Please design the rear housing of a three-phase soft starter, 20,000 a year. Datum: middle of the cabinet plate, X right, Y up, Z outwards, mm.

Plate: M6 at X ±76, Y ±128. One fitter hangs 2.7 kg on two started screws.

Heat sink on Z 37.5: 3.5 screws at (±25, ±82); vertical fins at X ±5, ±15, ±35, ±45, ±55 need rising air.

Board on Z 87, screws (±71, -54). Partition on Z 116, screws (±68, ±96), also carried at (±79.9, -25) and (±79.9, 11).

Front housing: 170 x 227, meets at Z 100.

Both ends, X 0 and ±14.5: bars backed at Z 101, their turned-up ends 7.6 wide and out to Y 133.6; clamps 12 x 12, Y 117.5 to 129.5, 2.5 N·m, each with a guard 5 wide that reaches Y 133 and, with the clamp open, Z 89; wires 5.1 thick; cover 45.5 wide from Z 87.

Earth bar 12 x 4 leaves downwards at X -40, Z 45.

480 V, finger-safe (12 mm), sink up to 95 °C, three mould slides at most.

The base carries a sink that may reach 95 °C and resists the torque on the clamps, so it is moulded in glass-filled PA6. At 2.5 N·m a 12 mm clamp turns against its posts with some 2.5 / 0.012 = 210 N. The posts stand 12.5 mm apart at the foot and also prop the copper bar on both sides of the screw. Alone, the post nearer the box would be too weak for this push: it is 2 mm thick and 12 mm wide, and the clamp bears some 11 mm above its foot at Z 86.7, so it would see 210 x 11 / (12 x 2² / 6) = 290 MPa, where moist glass-filled PA6 bears about 100 MPa. So two 1.5 mm ribs tie each of these posts to the end wall up to Z 100, 5 mm to either side of the pole's middle, where the clamp's corners push. Even if one rib takes the whole push, with half the post and the wall behind it, that section is 6 mm wide and 6.2 mm deep, less a gap of 4.5 x 1.5 mm. It resists with (6 x 6.2³ - 4.5 x 1.5³) / (6 x 6.2) = 38 mm³ and sees 210 x 11 / 38 = 61 MPa.

Every screw that holds the sink, board or partition to the base has a hollow tower, 15 mm outside and 11 mm inside at the foot. That leaves a 2 mm wall, close to the 2.5 mm of the box; solid towers would cool slowly and sink. The sink's towers stand where its fins are 20 mm apart.

The flanges have two holes above and two slots below, open at the bottom, so the fitter sets the unit down over two started screws.

Air passes through grilles at top and bottom. Their 8 mm slots stop a 12 mm finger, and two slides form them. A 2 mm lip at Z 100 locates the front housing.

The model, in CadQuery:

```python
"""Base."""

import math
import cadquery as cq

WIDTH = 170
HEIGHT = 275
SIDE, END, SEAM = WIDTH / 2, 113.5, 100
DRAFT, PLAY, CORNER = 0.5, 0.2, 1.5
SLOPE = math.tan(math.radians(DRAFT))
BASE_WALL, LIP = 2.5, 2
FLANGE, FIX_X, FIX_Y, FIX_D = 10, 76, 128, 6.6  # M6 panel screws, ISO 273 medium
GRILLE_PITCH, GRILLE_W, GRILLE_COUNT = 11, 8, 15
GRILLE_ROWS, CORNER_CELL = [(11, 35), (39, 62), (66, 93)], 84
TOWER_D, BOSS_D, BOSS_H, PILOT = 15, 8, 13, 2.8  # for 3.5 thread-forming screws
POLE_PITCH = 14.5
BLOCK_W = 45.5
BLOCK_Z = (87, 123)
CLAMP_Y = 125
BLOCK_WALL = 2
ROOF = 135.5
ENTRY_W = 5.4
CAGE_W = 12
CAGE_Y = (-7.5, 4.5)
CAGE_OPEN = 5.5
MOUTH = 130
GUARD_W = 5
BAR_LIP_W = 7.6
BAR_LIP_R = 1.6
SINK_T = 7.5
SINK_Z = 45
MODULE_H = 30
BAR_T = 2
BAR_LOW, BAR_HIGH, BAR_END = SINK_Z + MODULE_H, 101, MOUTH + BAR_LIP_R + BAR_T
POST_H = 10
SINK_SCREWS = [(x, y) for x in (-25, 25) for y in (-82, 82)]
EARTH = (-40, -82)
EARTH_W = 12
EARTH_T = 4
POWER_Z = BAR_LOW + BAR_T + POST_H
PARTITION_Z = 116
POWER_SCREWS = [(-71, -54), (71, -54)]
PARTITION_SCREWS = [(x, y) for x in (-68, 68) for y in (-96, 96)]
PROP_X = 79.9
CROSS_RIBS = (-25, 11)
TOWERS = [(SINK_SCREWS, SINK_Z - SINK_T), (POWER_SCREWS, POWER_Z), (PARTITION_SCREWS, PARTITION_Z)]
LEVEL = cq.Plane(origin=(0, 0, 0), xDir=(1, 0, 0), normal=(0, 0, 1))
UPWARD = cq.Plane(origin=(0, 0, 0), xDir=(-1, 0, 0), normal=(0, 1, 0))


def span(size, middle=0):
    return middle - size / 2, middle + size / 2


def grown(limits, by):
    return limits[0] - by, limits[1] + by


def pad(x, y, z, r=0, draft=DRAFT, on=LEVEL):
    """A rectangle drawn at z[0] and extruded to z[1], narrowing by the draft."""
    sketch = cq.Sketch().rect(x[1] - x[0], y[1] - y[0])
    if r:
        sketch = sketch.vertices().fillet(r)
    feature = cq.Workplane("XY").placeSketch(sketch).extrude(abs(z[1] - z[0]), taper=draft)
    turn = 180 if z[1] < z[0] else 0
    place = cq.Location(on) * cq.Location((sum(x) / 2, sum(y) / 2, z[0]), (1, 0, 0), turn)
    return cq.Workplane(obj=feature.val().moved(place))


def block(x, y, z, r=0):
    return pad(x, y, z, r, 0)


def peg(d, z):
    """A circle drawn at z[0] and extruded to z[1], narrowing by the draft."""
    height = abs(z[1] - z[0])
    way = cq.Vector(0, 0, 1 if z[1] > z[0] else -1)
    return cq.Workplane(obj=cq.Solid.makeCone(d / 2, d / 2 - height * SLOPE, height, cq.Vector(0, 0, z[0]), way))


def prism(corners, limits):
    """An outline of corners (y, z), extruded between two values of x."""
    return cq.Workplane("YZ", origin=(limits[0], 0, 0)).polyline(corners).close().extrude(limits[1] - limits[0])


def row(pitch, count):
    """Points along x, centred on the origin."""
    return [(pitch * (i - (count - 1) / 2), 0) for i in range(count)]


def copies(tool, points):
    shape = tool.val()
    return cq.Workplane("XY").newObject([shape.moved(cq.Location((x, y, 0))) for x, y in points])


def both_ends(*tools):
    """The tools at the +y end, and again half a turn about z."""
    end = cq.Workplane("XY").newObject([shape for tool in tools for shape in tool.vals()])
    return end.add(end.rotate((0, 0, 0), (0, 0, 1), 180))


def base_room():
    return pad(span(WIDTH - 2 * BASE_WALL), span(2 * (END - BASE_WALL)), (SEAM + LIP, BASE_WALL), r=2)


def cage_seat():
    """Two posts that guide a cage, prop its bar on both sides of the screw and back the phase barriers."""
    floor, top, (inner, outer) = BLOCK_Z[0] - PLAY - 1, BAR_HIGH + BAR_T, [CLAMP_Y + y for y in grown(CAGE_Y, 0.25)]
    under, beyond, side = BAR_HIGH - PLAY, BAR_END + PLAY, ENTRY_W / 2
    bar = block(span(BAR_LIP_W + 0.6), (CLAMP_Y, beyond), (under, top + 4))
    bar = bar.edges(">Y and <Z").fillet(BAR_LIP_R + BAR_T + PLAY)
    return (
        pad(span(CAGE_W), (outer, ROOF), (floor, top))
        .cut(pad(span(GUARD_W + 0.9), (CLAMP_Y, BAR_END), (top, floor)))  # the guard's channel
        .cut(bar)
        .cut(pad(span(ENTRY_W), (BAR_HIGH - CAGE_OPEN + PLAY, top + 4), (MOUTH, ROOF), r=1.5, draft=-1, on=UPWARD))
        .cut(pad(grown((-side, side), 0.8), (BAR_HIGH - CAGE_OPEN - 0.6, top + 4), (ROOF, ROOF - 1), r=2.3, draft=45, on=UPWARD))  # the wire's funnel
        .union(pad(span(CAGE_W), (inner - BLOCK_WALL, inner), (floor, under)))  # stops the wire
        .union(copies(pad(span(1.5), (END - 1, inner - 1), (floor, SEAM)), row(10, 2)))  # ribs tie this post to the end wall against the clamp's torque
    )


back = SIDE - (SEAM - FLANGE) * SLOPE
buttress = BLOCK_Z[0] - PLAY
base = pad((-back, back), span(HEIGHT), (FLANGE, 0), r=3)
# the flanges thin toward their tips
base = base.cut(both_ends(prism([(END - LIP, FLANGE), (END - LIP + 30, FLANGE - 30 * SLOPE), (END + 30, FLANGE + 1)], span(WIDTH))))
base = (
    base.union(pad(span(WIDTH), (-END, END), (SEAM, 0), r=CORNER))
    .union(block(span(WIDTH - BASE_WALL - PLAY), span(2 * END - BASE_WALL - PLAY), (SEAM, SEAM + LIP), r=CORNER))
    .cut(base_room())
)

# the flanges are cored from behind
base = base.cut(both_ends(copies(pad(span(26), (END, HEIGHT / 2 - BASE_WALL), (0, FLANGE - 3), r=1), row(27.7, 6))))
fixings = row(2 * FIX_X, 2)
base = base.union(both_ends(copies(pad(span(FIX_D + 3.6), (FIX_Y - 6, HEIGHT / 2 - 1), (FLANGE - 2, 0), r=3), fixings)))
base = base.union(both_ends(copies(pad(span(1.8), (END - 1, FIX_Y), (FLANGE - 2, 0)), fixings)))

grille = []
for x in (GRILLE_PITCH * (i - GRILLE_COUNT // 2) for i in range(GRILLE_COUNT)):
    if abs(x) > BLOCK_W / 2:
        low, high = GRILLE_ROWS[2]
        grille.append(pad(span(GRILLE_W, x), (low, CORNER_CELL if abs(x) > FIX_X else high), (END + 1, END - 4), r=0.5, on=UPWARD))
for cells in GRILLE_ROWS[:2]:
    grille.append(copies(pad(span(GRILLE_W), cells, (END + 1, END - 4), r=0.5, on=UPWARD), row(GRILLE_PITCH, GRILLE_COUNT)))
base = base.cut(both_ends(*grille))

# Seat of the terminal block: gussets, back wall, plinth, and a wire entry at each pole
gusset = pad(span(1.8), (GRILLE_ROWS[2][0] - 2, buttress - 1), (END - 1, ROOF), on=UPWARD)
base = (
    base.union(both_ends(copies(gusset, row(POLE_PITCH, 4))))
    .cut(both_ends(prism([(END, GRILLE_ROWS[1][1]), (ROOF + 1, buttress - BASE_WALL), (ROOF + 1, GRILLE_ROWS[1][1])], span(BLOCK_W + 2))))
    .union(both_ends(pad(span(BLOCK_W), (buttress - BASE_WALL, buttress), (END - 1, ROOF), on=UPWARD)))
    .union(both_ends(pad(span(BLOCK_W - 1), (END - 1, END + 0.3), (buttress - 1, SEAM))))
    .union(both_ends(copies(cage_seat(), row(POLE_PITCH, 3))))
    .cut(both_ends(block(span(BLOCK_W + 2 * PLAY), (END - 4, END + 1), (SEAM, SEAM + LIP))))
)

upper_fixings = [(x, FIX_Y) for x in (-FIX_X, FIX_X)]
base = (
    base.cut(copies(peg(FIX_D + 0.2, (0, FLANGE)), upper_fixings))
    .cut(copies(pad(span(FIX_D + 4), (FIX_D / 2 + 1.8, HEIGHT / 2 - BASE_WALL - FIX_Y), (0, FLANGE - 3)), upper_fixings))
    .cut(copies(pad(span(FIX_D + 0.2), (-HEIGHT, 1 + FIX_D / 2 - FIX_Y), (0, FLANGE), r=FIX_D / 2), fixings))
)

# a frame in the grille keeps the earth bar from turning
earth = (EARTH[0], 1.75 - END, SINK_Z)
base = base.union(block(span(2 * GRILLE_PITCH, 1.5), span(2), grown((0, EARTH_T), 3.5)).translate(earth))
base = base.cut(block(span(EARTH_W + 2 * PLAY), span(6), grown((0, EARTH_T), 0.5)).translate(earth))

# ribs that carry the partition behind the controls
props = [(x, y) for x in (-PROP_X, PROP_X) for y in CROSS_RIBS]
base = base.union(copies(pad(span(7.6), span(3.4), (BASE_WALL, SEAM + LIP)), props))
base = base.union(copies(pad(span(4.4), span(1.6), (SEAM + LIP, PARTITION_Z)), props))

# Hollow towers under the heat sink, the power board and the partition
for places, top in TOWERS:
    base = (
        base.union(copies(peg(TOWER_D, (BASE_WALL, top - BOSS_H)), places))
        .union(copies(peg(BOSS_D, (top - BOSS_H, top)), places))
        .cut(copies(peg(TOWER_D - 4, (0, top - BOSS_H - 2)), places))
        .cut(copies(peg(PILOT, (top, top - BOSS_H - 3)), places))
    )

result = base
```
